Design the floating plate for an octocopter's flight controller (38 × 55 × 13 mm, 37 g), which sits at its centre, together with a satellite receiver (20 × 20 × 12 mm, 8 g) behind it, a telemetry radio (19 × 36 × 7 mm, 9 g) and a control receiver (13 × 18 × 4 mm, 2 g) at the sides. It rests on four rubber balls of 1 N/mm at x ±50, y ±21 from that centre, with 6 mm necks and grooves for a 1.5 mm web. The canopy's inside is 17.6 mm above the plate's underside and, level with the plate, about 58 mm from the centre at the sides and 61 mm at the rear, curving in above. Rotors hover at roughly 110 turns a second, the units must lift out together for service, and we build 60 a year.

The balls give 4 N/mm together. With 56 g of units, the plate and its plugs I expect about 74 g, which swings at √(4000 / 0.074) / 2π = 37 Hz, a third of the rotors' rate, so their up-and-down shake is largely kept off the gyroscopes. Rocking from side to side is not: with the balls 50 mm out, the plate has 4000 × 0.05² = 10 N m/rad against about 0.000034 kg m², and rocks at √(10 / 0.000034) / 2π = 86 Hz. That is too near 110 Hz, and the balls pass on the rotors' shake in roll enlarged by up to about half. The flight controller's gyroscope filter must be set to take out the rotors' rate before the craft flies freely.

Height is tight. A 3 mm plate with seats sunk 0.5 mm puts the controller's top at 15.5 mm and leaves 2.1 mm under the canopy. The shallow seats also place the units, which are held by thin tape.

The outline is a 110 × 52 mm rounded rectangle, widened round the controller and drawn out to the rear for the satellite receiver. At the corners it thins to 1.5 mm to fit the balls' grooves. An opening lies under the controller. PETG filament, printed seats up, makes it in one piece without support.

CAD program (build123d, mm):

```python
"""Tray. Floating plate that carries the flight controller and the three radio units, and lifts out with them"""

from build123d import *

PLAY = 0.3
SEAT_DEPTH = 0.5
DAMPER_PITCH = (100, 42)
DAMPER_NECK = 6
DAMPER_WEB = 1.5
TRAY_T = 3
TRAY_RIM = 4
TRAY_EAR_R = 5
CONTROLLER_SIZE = (38, 55, 13)
GPS_SIZE, GPS_Y = (20, 20, 12), 41
RADIO_SIZE, RADIO_AT = (19, 36, 7), (34, 0)
RECEIVER_SIZE, RECEIVER_AT = (13, 18, 4), (-36, -9)
UP = (Align.CENTER, Align.CENTER, Align.MIN)


def corners(width, length):
    return [(x * width / 2, y * length / 2) for x in (1, -1) for y in (1, -1)]


DAMPERS = corners(*DAMPER_PITCH)

units = [(CONTROLLER_SIZE, (0, 0)), (GPS_SIZE, (0, GPS_Y)), (RADIO_SIZE, RADIO_AT), (RECEIVER_SIZE, RECEIVER_AT)]
with BuildPart() as part:
    with BuildSketch():
        RectangleRounded(DAMPER_PITCH[0] + 2 * TRAY_EAR_R, DAMPER_PITCH[1] + 2 * TRAY_EAR_R, TRAY_EAR_R)
        for size, at in units[:2]:
            with Locations(at):
                RectangleRounded(size[0] + TRAY_RIM, size[1] + TRAY_RIM, 2)
        with Locations(*DAMPERS):
            Circle(DAMPER_NECK / 2, mode=Mode.SUBTRACT)
        RectangleRounded(CONTROLLER_SIZE[0] / 2, CONTROLLER_SIZE[1] / 2, 4, mode=Mode.SUBTRACT)
    extrude(amount=TRAY_T)
    with BuildSketch(Plane.XY.offset(TRAY_T)):
        for size, at in units:
            with Locations(at):
                Rectangle(size[0] + 2 * PLAY, size[1] + 2 * PLAY)
    extrude(amount=-SEAT_DEPTH, mode=Mode.SUBTRACT)
    # the corners are thinned to the dampers' grooves
    with Locations(*[(x, y, DAMPER_WEB) for x, y in DAMPERS]):
        Box(2 * TRAY_EAR_R, 2 * TRAY_EAR_R, TRAY_T, align=UP, mode=Mode.SUBTRACT)

result = part.part
```
